- Fixed lower front of a 10 kV switch cell. Behind it the cable and the open blades stay live while fitters change fuses above. One per kiosk, 120 a year.
- Datum: the floor, and the front faces of two steel posts. The posts are 872 mm apart over their outsides, and each front face is 40 mm wide. They are channels of 4 mm steel, 240 mm deep and open toward the middle. A plate closes each post's hollow, with its underside at 1037.5 mm.
- The posts have M5 threads at heights 139 and 889 mm, 412 mm to either side of the middle.
- An insulating shelf parts the fuses from the live space. Its top is at 1019 mm, and its front edge lies 246 mm behind the posts' faces. The way down between shelf and screen must be closed.
- A lift-off screen begins at 1024 mm.
- Staff must see the isolating gap from in front: the jaws are at 929 mm, and the open blades' tips at about 885 mm.
- A 12 mm test finger must not pass.
- Earthed, indoors.

The screen must close the front and also the space in front of the shelf. One sheet does both: 2 mm mild steel, laser-cut, folded and painted.

Its face is 856 mm wide and laps each post by 32 mm, where four M5 screws hold it. It therefore stays shut when the fuse screen above is lifted off. Paint parts it from the posts and from the screws' heads, so screws alone don't surely earth it. Under each head lies a toothed washer that cuts through the paint. The posts' designer is asked to keep the four M5 threads free of paint, so that the screws lead on to the posts.

The top is folded back by 265 mm and lies on the shelf with a 19 mm lap, so no finger or spanner gets down between the shelf's front edge and the face. This fold is 788 mm wide and passes between the posts with 2 mm a side. It ends 3 mm below the lift-off screen. A 25 mm fold along the floor closes the foot, and both folds stiffen the large face.

Beside a flat top fold the way down is still open. The plate in each post's hollow lies 16.5 mm above the fold, so a finger or a spanner can pass under it and down into the live space. The top fold therefore has a lip along each side, within its 788 mm, that stands 12 mm above it and runs from 6 mm behind the posts' faces to the rear edge. That leaves a gap of 4.5 mm. The lips are folded first, and the die for the long bend fits between them.

Twenty-two upright slots, 10 x 180 mm, run from 759 to 939 mm above the floor. Jaws and blade tips both lie in that band, so the gap can be seen across all three poles. At 10 mm wide the slots stop the 12 mm finger.

The part in build123d (millimetres):

```python
"""Cable screen. Stays screwed on in front of the blades and the cable; its top runs in over the shelf. The open gap is seen through its slots.
y is the height over the ground, which lies 111 below the floor; the posts' front faces are on z = 0."""

import math
from build123d import *

SKIN = 2
PLATE = 3
FLANGE_T = 8
BASE_H = 100
SKIN_RIM = 25
FLOOR = FLANGE_T + BASE_H + PLATE
SCREEN_BOLT_X = 412
JAW_Y = 1040
CRANK_T = 15
CRANK_X = 431
ARM_T = 10
ROD_X = CRANK_X + CRANK_T
STAND_X = ROD_X - ARM_T
STAND_W = 240
STAND_D = 40
STAND_T = 4
VIEW_SLOT = (10, 180)
VIEW_PITCH = (30, 210)
SHELF_Y = 1130
CABLE_SCREWS = (250, 1000)
LIP_H = 12  # over the top fold: leaves 4.5 under the plate in each post's hollow
LIP_BACK = 6  # from the posts' front faces
CLEAR = {5: 5.5, 6: 6.6, 8: 9, 10: 11, 12: 13.5, 16: 18.5, 20: 21, 30: 31}
Z = Vector(0, 0, 1)
SIDES = (-1, 1)
ON = (Align.CENTER, Align.CENTER, Align.MIN)


def strip(line, thick, radius=None):
    """The section of a folded strip about its middle line; the inside radius (or a list of them) is one thickness unless given."""
    radii = radius if isinstance(radius, list) else [radius or thick] * len(line)
    points = [Vector(p) for p in line]
    ways = [(b - a).normalized() for a, b in zip(points, points[1:])]
    edges, ends = [], []
    for side in SIDES:
        out = [Vector(-w.Y, w.X) * side * thick / 2 for w in ways]
        last = points[0] + out[0]
        ends.append((last, points[-1] + out[-1]))
        for k, corner in enumerate(points[1:-1]):
            back = (radii[k] + thick / 2) * math.tan(math.radians(ways[k].get_angle(ways[k + 1])) / 2)
            start, end = corner - ways[k] * back + out[k], corner + ways[k + 1] * back + out[k + 1]
            if (start - last).length > 1e-6:
                edges.append(Edge.make_line(last, start))
            edges.append(Edge.make_tangent_arc(start, ways[k], end))
            last = end
        edges.append(Edge.make_line(last, ends[-1][1]))
    return Face(Wire(edges + [Edge.make_line(a, b) for a, b in zip(*ends)]))


def fold(plane, line, thick, width, radius=None):
    """A folded strip whose section lies in the plane, half its width to each side."""
    extrude(plane * strip(line, thick, radius), amount=width / 2, both=True)


def drill(diameter, spots, axis=Z, depth=None):
    with Locations(*[Plane(Vector(spot), z_dir=axis) for spot in spots]):
        Hole(diameter / 2, depth)


def view_slots(plane, middle, columns, rows):
    """No finger passes them."""
    with BuildSketch(plane, mode=Mode.PRIVATE) as slots:
        with Locations(middle):
            with GridLocations(*VIEW_PITCH, columns, rows):
                Rectangle(*VIEW_SLOT)
    extrude(slots.sketch, amount=SKIN, both=True, mode=Mode.SUBTRACT)


low, top, mid = FLOOR + SKIN / 2, SHELF_Y + SKIN / 2, SKIN / 2
edge, rear = STAND_X - STAND_D - 2, STAND_W + SKIN_RIM  # of the top fold
lip, lip_top = edge - mid, top + mid + LIP_H
with BuildPart() as part:
    fold(Plane.YZ, [(low, -SKIN_RIM), (low, mid), (top, mid), (top, -rear)], SKIN, 2 * edge)
    with Locations(*[(s * edge, top, -rear) for s in SIDES]):  # makes room for the lips' bends, with a relief at their front ends
        Box(4 * SKIN, 2 * SKIN, rear - LIP_BACK + SKIN, align=ON, mode=Mode.SUBTRACT)
    fold(Plane.XY.offset(-(rear + LIP_BACK) / 2), [(-lip, lip_top), (-lip, top), (lip, top), (lip, lip_top)], SKIN, rear - LIP_BACK)
    with Locations((0, (low + top) / 2)):
        Box(2 * (STAND_X - 2 * STAND_T), top - low - 10 * SKIN, SKIN, align=ON)
    drill(CLEAR[5], [(s * SCREEN_BOLT_X, y) for s in SIDES for y in CABLE_SCREWS])  # toothed washers under the heads earth the screen
    view_slots(Plane.XY, (0, JAW_Y - 80), 22, 1)

result = part.part
```
